- Sits between a reducer's output and the spindle of a welding table. It centres the spindle and keeps 500 A of welding current out of the reducer.
- Datum: the output's seat face; up is positive.
- Output: seat of 42 to 80 radius, with an 84 mm recess, 4 deep, inside it. A tube's flange, 74 mm across, lies flush in the recess's floor; its screw heads stand 5 up, within 36 radius.
- Spindle: foot of 85 radius at +5, with an 84 mm bore, 17 deep.
- Nine M10 screws at 61 radius, every 40° from 20°, of 25 kN each; one 10 mm dowel at 280°. Laminate sleeves in the spindle insulate screws and dowel from it, and a laminate ring insulates the screws' heads.
- Turning torque 1,225 N·m peak, carried by friction; tilting moment 1.3 kN·m.
- Warm, with some metal dust. 300 a year.

The plate is squeezed by 9 × 25 = 225 kN and must not creep, so a soft plastic is out. Phenolic laminate insulates and stays stiff. Over about 13,000 mm² the clamping gives 17 MPa. The tilting moment changes that by about 3.5 MPa at the rim, so the joint never opens.

Metal pilots would bridge the gap, so the plate does the centring itself. One collar, 83.92 mm across, goes 3.5 mm down into the output's recess, and another 5 mm up into the spindle's bore. Its 75 mm bore clears the tube's screw heads, and lets the tube's flange out.

The flange between them is 5 mm thick and 176 mm across. It stands 3 mm out past the spindle, which lengthens the path for current over a dusty edge. Ten holes of 10.5 mm let screws and dowel through. The dowel only sets the angle.

I turn it from a ring of laminate, both pilots to one axis, and drill it in a jig.

The model, in FreeCAD:

```python
"""Insulating plate. The output's seat face, the datum, is at z = 24; up is +z."""

import math
import FreeCAD as App
import Part
from FreeCAD import Vector

PLAY = 0.04
OUTPUT_Z = 24
OUTPUT_BOLT_R = 61
TUBE_FLANGE_R = 37
SPINDLE_Z = 29
SPINDLE_R = 85
SPINDLE_PILOT_R = 42
DRIVE_DOWEL_ANGLE = 280


def ring(radius, count, start=0):
    angles = [math.radians(start + 360 * k / count) for k in range(count)]
    return [(radius * math.cos(a), radius * math.sin(a)) for a in angles]


TUBE_TOP = OUTPUT_Z - 4
OUTPUT_HOLES = ring(OUTPUT_BOLT_R, 9, 20)
OUTPUT_DOWEL = ring(OUTPUT_BOLT_R, 1, DRIVE_DOWEL_ANGLE)
INSULATOR_PILOT = SPINDLE_PILOT_R - PLAY
INSULATOR_BOTTOM = TUBE_TOP + 0.5
INSULATOR_TOP = SPINDLE_Z + 5

# Pilots on both sides, chamfered at their ends
pilot = Part.makeCylinder(INSULATOR_PILOT, INSULATOR_TOP - INSULATOR_BOTTOM, Vector(0, 0, INSULATOR_BOTTOM))
pilot = pilot.makeChamfer(0.5, [e for e in pilot.Edges if isinstance(e.Curve, Part.Circle)])

flange = Part.makeCylinder(SPINDLE_R + 3, SPINDLE_Z - OUTPUT_Z, Vector(0, 0, OUTPUT_Z))
plate = flange.fuse(pilot).removeSplitter()

# Bore, and clearance holes for the output's bolts and dowel
bore = Part.makeCylinder(TUBE_FLANGE_R + 0.5, INSULATOR_TOP - INSULATOR_BOTTOM + 2, Vector(0, 0, INSULATOR_BOTTOM - 1))
holes = [Part.makeCylinder(10.5 / 2, SPINDLE_Z - OUTPUT_Z + 2, Vector(x, y, OUTPUT_Z - 1))
         for x, y in OUTPUT_HOLES + OUTPUT_DOWEL]
plate = plate.cut([bore] + holes)

result = plate.removeSplitter()
Part.show(result)
```
